On our pouch gripper, four suction stems hang under an aluminium plate. Each needs a screw from above that holds the stem and also lets vacuum from the plate into it.

From the plate's underside: the plate is 8 thick with a 6.6 hole, and a 4.2 mm vacuum gallery crosses that hole at mid-height. A nylon washer, 12 × 6.4 × 1.6, seals above the plate and another below. The stem starts under the lower washer with an M6 × 1 thread 10 deep, open to the cup. Flow is small: a 0.6 mm restrictor at each cup sets it. The screw must work whichever way it ends up turned. It sits over food packs and is wiped down, and there is room above for a spanner. Four per gripper, 2400 a year.

Since the screw may stop at any angle, the air needs a way round it. A groove 4.7 mm in diameter and 6 mm long faces the 4.2 mm gallery with room at both ends. A 1.5 mm cross hole, open on both sides at the gallery's height, leads into a 2 mm bore that ends blind above it. The bore has eleven times the restrictor's area, so the screw doesn't throttle the cup.

The shank is 19 mm long. Plate and washers take 11.2 mm, which leaves 7.8 mm of M6 thread in the stem, short of its bottom.

The head is 14 across, so it covers the 12 mm washer. Two flats for a 12 mm spanner replace a socket that would hold dirt, and the top edge is bevelled. Stainless 303 turns easily and stands wiping without a coating to flake; it is passivated.

The model, in CadQuery:

```python
"""Banjo screw, head up. z = 0 is the tip of its shank, 9.4 below the plate's underside."""

import cadquery as cq

BANJO_FLATS, SPANNER = 20.5, 12
EDGE = 0.5
SHANK, HEAD, BORE, GROOVE = 6, 14, 2, 4.7  # diameters
PORT, PORT_DEPTH, PORT_Z = 1.5, 4.7, 13.4

# The turned shape: (radius, z), with square edges broken
banjo = (
    cq.Workplane("XZ")
    .polyline([
        (BORE / 2, 0),
        (SHANK / 2 - EDGE, 0),
        (SHANK / 2, EDGE),
        (SHANK / 2, 10),
        (GROOVE / 2, 10),
        (GROOVE / 2, 16),
        (SHANK / 2, 16),
        (SHANK / 2, 19),
        (HEAD / 2 - EDGE, 19),
        (HEAD / 2, 19 + EDGE),
        (HEAD / 2, 22.5),
        (11 / 2, 24),
        (0, 24),
        (0, 15),
        (BORE / 2, 15),
    ])
    .close()
    .revolve(360, (0, 0, 0), (0, 1, 0))
)

# Cross port, through both walls of the groove
port = (
    cq.Workplane("YZ", origin=(0, 0, PORT_Z))
    .circle(PORT / 2)
    .extrude(PORT_DEPTH / 2, both=True)
)

# Spanner flats
flats = (
    cq.Workplane("XY", origin=(0, 0, BANJO_FLATS))
    .pushPoints([(SPANNER / 2 + 5, 0), (-SPANNER / 2 - 5, 0)])
    .rect(10, 20)
    .extrude(30 - BANJO_FLATS)
)

result = banjo.cut(port).cut(flats)
```
